One piece in each welding table's set gives the welder a ready square corner, inside and outside, for laying out frames. It lies flat on the table and is bolted down from above.

Take the bolt at the corner as datum. The table's bores are 28 mm across and lie 100 mm apart in both directions from it. The edges that touch the work run 25 mm to each side of the lines of bolts. The corner must fix square on the grid, and must also slide along either line by a full pitch.

The bolts have 27.95 mm shanks, 40 mm collars and a rubber ring that stands out to 28.7 mm. They grip 29.1 to 31 mm, of which the table takes 15 mm. Another accessory may be bolted on top, with the bolt's balls bearing behind this piece.

Loads are hand pushes of about 100 N, amid spatter. We make 200 sets a year.

The piece is an L with two legs 200 mm long and 50 mm wide, so every long edge lies 25 mm from its line of bolts. It is 15 mm thick, which with the table makes a grip of 30 mm.

A 28 mm bore at the corner and a slot in each leg do the fixing. The slots run from 50 to 150 mm from the corner bore. On the grid, bolts at the corner and 100 mm along each leg hold it square. Off the grid, the slot's 100 mm always covers a bore, but one bolt cannot square it.

Openings have 1 mm chamfers above to lead in the rubber ring and 2 mm below to seat the balls.

It is laser cut from S355, then milled, because the edges are the reference, and blackened. The cutter alone would leave a 3 mm radius in the inside corner. Work with a sharper corner would not seat fully there: flush against one leg, it would stop 3 mm short of the other. Mitred frames have such corners, so an 8 mm relief hole goes through the plate, centred where the two inside edges would meet. Its own radius of 4 mm takes the cutter's away whole, and such frames touch both legs.

The model, in CadQuery:

```python
"""Flat angle."""

import cadquery as cq

BORE, PITCH, PLATE, SINK = 28, 100, 15, 1
BALL_SEAT = 2  # the chamfer behind each bore and slot, on which a bolt's balls bear
STEP, MARGIN = PITCH / 2, PITCH / 4
FLAT_ANGLE = 200
CORNER = 3
RELIEF = 8  # hole that clears the inside corner for sharp-cornered frames
SLOT = FLAT_ANGLE - 2 * STEP + BORE  # overall length


def sink(plate):
    """Chamfers the bores and slots of the plate: a lead-in for the bolts' rings, and behind it the seat for their balls."""
    for side, size in (">Z", SINK), ("<Z", BALL_SEAT):
        wires = plate.faces(side).val().innerWires()
        plate = plate.newObject([edge for wire in wires for edge in wire.Edges()]).chamfer(size)
    return plate


corner = cq.Workplane("XY", origin=(-MARGIN, -MARGIN, 0))
plate = (
    corner.box(FLAT_ANGLE, STEP, PLATE, centered=False)
    .union(corner.box(STEP, FLAT_ANGLE, PLATE, centered=False))
    .edges("|Z")
    .fillet(CORNER)
)

openings = (
    cq.Workplane("XY")
    .circle(BORE / 2)
    .moveTo(FLAT_ANGLE / 2, 0)
    .slot2D(SLOT, BORE)
    .moveTo(0, FLAT_ANGLE / 2)
    .slot2D(SLOT, BORE, 90)
    .moveTo(STEP - MARGIN, STEP - MARGIN)
    .circle(RELIEF / 2)
    .extrude(PLATE)
)

result = sink(plate.cut(openings))
```
